Liquid leaves a dosing pump at 0.2 MPa through this connection, which joins the pump's steel case to a soft hose of 8 x 5 mm. Measured from a flat face on the case, an M10 x 1 thread runs 8 mm deep. Behind it lies a ceramic sleeve with a pocket 9 mm across, its floor 9.5 mm below the face and a 4 mm port in the middle. The connection must seal on that floor and keep the sleeve from turning, yet put no hard pressure on the ceramic. The hose is held by a 16 mm long nut: M10 x 1 for 9 mm, then a 9 mm bore, and from 11 mm on a neck of 8.2 mm. Reagents, serums and oils pass through, and it is washed often. 60 a year.

Everything here lies round one axis, so it is turned from 316 bar, which resists the liquids, with a 4 mm passage to match the port.

Toward the pump, an M10 x 1 stud ends in a plain nose of 8.7 mm. The nose enters the 9 mm pocket and so holds the sleeve's angle. It stops 0.15 mm short of the ceramic. A recess 7 mm across in its end holds an O-ring of 4 x 1.5 mm, which has 1.2 mm of room and is squeezed by a fifth. Only rubber presses on the sleeve.

A collar, 14 mm across and 4 mm thick, seats on the case's face and sets that depth. Its two flats, 12 mm apart, take a spanner.

Toward the hose follow 5 mm of M10 x 1 thread and a 6 mm spigot that tapers to 5.2 mm. The nut's 8.2 mm neck covers the full 6 mm of the spigot for 1 mm only, and leaves 1.1 mm there; toward the tip the gap widens to 1.5 mm. Stretched from 5 to 6 mm, the hose's wall thins from 1.5 to 1.3 mm, so the neck squeezes it by about a sixth at its tightest, which grips it. The taper starts the hose.

CAD program (build123d, mm):

```python
"""Outlet nipple."""

from build123d import *

CORD_ROOM = 1.2
SLEEVE_FLAT = 13.5
CASE_FLAT = 23
PORT_D = 5
NIPPLE_THREAD = 10
NIPPLE_COLLAR = (14, 4)
NIPPLE_STUD = 8
HOSE_NUT = (14, 16)
ABOVE = (Align.CENTER, Align.CENTER, Align.MIN)
UP = (0, 0, 1)


def facing(point, normal):
    """A place on a side face: z points out of it, y up."""
    return Location(Plane(point, x_dir=Vector(UP).cross(Vector(normal)), z_dir=normal))


def half_section(*points):
    """Half the section of a turned piece, from corners (diameter, z) or (diameter, z, chamfer)."""
    spots = [Vector(p[0] / 2, 0, p[1]) for p in points]
    path = []
    for k, (spot, point) in enumerate(zip(spots, points)):
        path += [spot + (other - spot).normalized() * point[2] for other in (spots[k - 1], spots[(k + 1) % len(spots)])] if point[2:] else [spot]
    return Face(Wire.make_polygon(path))


def groove(diameter, root, start, end):
    return (diameter, start), (root, start), (root, end), (diameter, end)


NIPPLE_REACH = CASE_FLAT - SLEEVE_FLAT
PORT_SEAL_D = 7
NUT_TOP = NIPPLE_COLLAR[1] + HOSE_NUT[1]


def port_stud():
    """The end of a nipple that screws into the case. Its nose clocks the sleeve; only its O-ring presses on the ceramic."""
    nose, end = NIPPLE_THREAD - 1.3, 0.15 - NIPPLE_REACH
    return ((PORT_D - 1, -NIPPLE_REACH + CORD_ROOM), (PORT_SEAL_D, -NIPPLE_REACH + CORD_ROOM), (PORT_SEAL_D, end), (nose, end), (nose, -NIPPLE_STUD),
            (NIPPLE_THREAD, -NIPPLE_STUD + 0.65), *groove(NIPPLE_THREAD, nose, -2, 0)[:3])


def hose_stud(passage):
    """The end of a nipple whose nut grips a hose of 8 x 5."""
    collar, height = NIPPLE_COLLAR
    return ((collar, 0), (collar, height), *groove(NIPPLE_THREAD, NIPPLE_THREAD - 1.3, height, height + 2)[1:], (NIPPLE_THREAD, height + 7, 0.6),
            (6, height + 7), (6, NUT_TOP - 4), (5.2, NUT_TOP - 2), (passage, NUT_TOP - 2))


def spanner_flats():
    with Locations(*[facing((side * 6, 0, NIPPLE_COLLAR[1] / 2), (side, 0, 0)) for side in (-1, 1)]):
        Box(NIPPLE_COLLAR[0], NIPPLE_COLLAR[1], 2, align=ABOVE, mode=Mode.SUBTRACT)


with BuildPart() as nipple:
    revolve(half_section(*port_stud(), *hose_stud(PORT_D - 1)), Axis.Z)
    spanner_flats()

result = nipple.part
```
